- Fixed axle of a geared hub motor; everything in the wheel sits on it.
- Datum: the wheel's middle, - toward the cable's end.
- Fork: faces at ±50 mm with a 1 mm washer inside each. Steel plates from ±57 to ±65 mm, with slots 10.05 x 14, take the torque. M12 x 1.25 nuts, 14.4 mm high, follow.
- Wheel bearings: 15 mm bore, from ±33 to ±42 mm.
- Stator carrier: 18 mm bore, -22 to -14 mm, 5 mm key, 4 N m.
- Rotor bearings: 15 mm bore, -12 to -2 mm.
- Planet carrier: 15 mm bore, +15 to +31.2 mm, two 5 x 5 x 12 keys, 54 N m; a circlip holds it.
- Cable: 6 mm, in at the - end and out beside the stator carrier.
- Loads: 25 N m at each plate, 190 N of weight.
- 20 a year.

Small flats must pass 25 N m at each end, so the axle is 42CrMo4, turned from bar to 164 mm. On 8 mm of plate, of which the thread takes 2, the flats press with an estimated 570 MPa at their edges.

The diameters step for assembly. A 20 mm land from -33 to -22 mm is the shoulder for one wheel bearing and for the stator carrier on its 18 mm seat. The rotor, the planet carrier and the other wheel bearing slide on from the + end over 15 mm. The circlip's groove starts at 31.2 mm.

A 7 mm bore takes the cable from the - end and stops at about -25 mm. The rest stays solid where the planet carrier's two keyways cut 3 mm deep. Each key bears 3.6 kN on 36 mm², or 100 MPa. A 10 x 6.4 mm slot lets the cores out through the thick land.

Beside the bore, 1.5 mm remains under each flat, with about 130 MPa of shear. The axle is zinc plated, with its seats masked.

The model, in build123d:

```python
"""Axle."""

from build123d import *

PRESS = 0.04
EDGE = 0.5  # lead-in chamfer
DROPOUT_GAP = 100
AXLE_FLATS = 10
AXLE_D = 15
AXLE_END = 82
AXLE_THREAD = 12
AXLE_BORE = 7
AXLE_WASHER_T = 1
AXLE_SHOULDER = DROPOUT_GAP / 2 - AXLE_WASHER_T
HUB_BEARING_U = 33
CABLE_SLOT = (-32.5, -22.5)
CABLE_SLOT_W = 6.4
CLIP_GROOVE = (14.3, 1.1)
STATOR_U = -22
STATOR_SEAT = 18
ROTOR_BEARING_U = -12
PINION_TOP = 25
PLANET_FLOAT = 0.2
CARRIER_U = PINION_TOP + PLANET_FLOAT
CARRIER_T = 6
CARRIER_TOP = CARRIER_U + CARRIER_T
KEY = 5
KEY_L = 8
CARRIER_KEY_L = 12
KEY_DEPTH = 3
KEYS = [(side, AXLE_D, 22, CARRIER_KEY_L) for side in (1, -1)] + [(-1, STATOR_SEAT, STATOR_U + 3.4, KEY_L)]  # side, seat, middle, length
UP = (0, 0, 1)
DOWN = (0, 0, -1)
RIGHT = (1, 0, 0)
FAR = (0, 1, 0)
BOTTOM = (Align.CENTER, Align.CENTER, Align.MIN)
CUT = Mode.SUBTRACT


def at(x, y, z, normal=UP, along=None):
    """A place whose z axis is normal and whose x axis is along."""
    along = along or (FAR if abs(Vector(normal).X) > 0.99 else RIGHT)
    return Location(Plane((x, y, z), along, normal))


def outline(*corners, on=Plane.XY):
    """A closed sketch through corners (u, v). A third number rounds that corner, or chamfers it if negative."""
    with BuildSketch(on) as sketch:
        Polygon(*[corner[:2] for corner in corners], align=None)
        for u, v, size in (corner for corner in corners if len(corner) > 2):
            vertex = sketch.vertices().sort_by_distance((u, v, 0))[0]
            fillet(vertex, size) if size > 0 else chamfer(vertex, -size)
    return sketch.sketch


def turned(*corners, mode=Mode.ADD):
    """Revolves the half section (radius, z) about Z."""
    revolve(outline(*corners, on=Plane.XZ), Axis.Z, mode=mode)


def block(x0, x1, y0, y1, z0, z1, radius=0, mode=Mode.ADD):
    """A block between these faces; radius rounds its upright edges."""
    corners = [(x, y, radius) if radius else (x, y) for x, y in ((x0, y0), (x1, y0), (x1, y1), (x0, y1))]
    extrude(outline(*corners, on=Plane.XY.offset(z0)), z1 - z0, dir=UP, mode=mode)


def drill(places, d, depth, point=False):
    """Holes that enter at each place against its z axis; point leaves the drill's cone under them."""
    with Locations(*places):
        Cylinder(d / 2, depth, align=(Align.CENTER, Align.CENTER, Align.MAX), mode=CUT)
    if point:
        with Locations(*[place * Pos(0, 0, -depth) * Rot(180, 0, 0) for place in places]):
            Cone(d / 2, 0, 0.3 * d, align=BOTTOM, mode=CUT)


KEY_PLACES = [at(side * (seat / 2 - KEY_DEPTH), 0, u, (side, 0, 0), UP) for side, seat, u, _ in KEYS]

r, end, seat = AXLE_D / 2, AXLE_THREAD / 2, (STATOR_SEAT + PRESS) / 2
shoulder, groove, land = AXLE_SHOULDER, CLIP_GROOVE[0] / 2, CARRIER_TOP + CLIP_GROOVE[1]
with BuildPart() as axle:
    turned((0, -AXLE_END), (end, -AXLE_END, -0.8), (end, -shoulder), (r, -shoulder, -EDGE), (r, -HUB_BEARING_U), (10, -HUB_BEARING_U), (10, STATOR_U),
           (seat, STATOR_U), (seat, ROTOR_BEARING_U, -0.3), (r, ROTOR_BEARING_U), (r, CARRIER_TOP), (groove, CARRIER_TOP), (groove, land),
           (r, land), (r, shoulder, -EDGE), (end, shoulder), (end, AXLE_END, -0.8), (0, AXLE_END))
    drill([at(0, 0, -AXLE_END, DOWN)], AXLE_BORE, AXLE_END + CABLE_SLOT[1] - 3, point=True)
    for s in (-1, 1):
        for turn in (-1, 1):
            block(turn * AXLE_FLATS / 2, turn * AXLE_D, -r, r, *sorted((s * shoulder, s * AXLE_END)), mode=CUT)
    with BuildSketch(Plane.YZ):
        with Locations((0, sum(CABLE_SLOT) / 2)):
            SlotOverall(CABLE_SLOT[1] - CABLE_SLOT[0], CABLE_SLOT_W, rotation=90)
    extrude(amount=AXLE_D, mode=CUT)
    for place, (*_, length) in zip(KEY_PLACES, KEYS):
        with BuildSketch(Plane(place)):
            SlotCenterToCenter(length, KEY)
        extrude(amount=KEY, mode=CUT)

result = axle.part
```
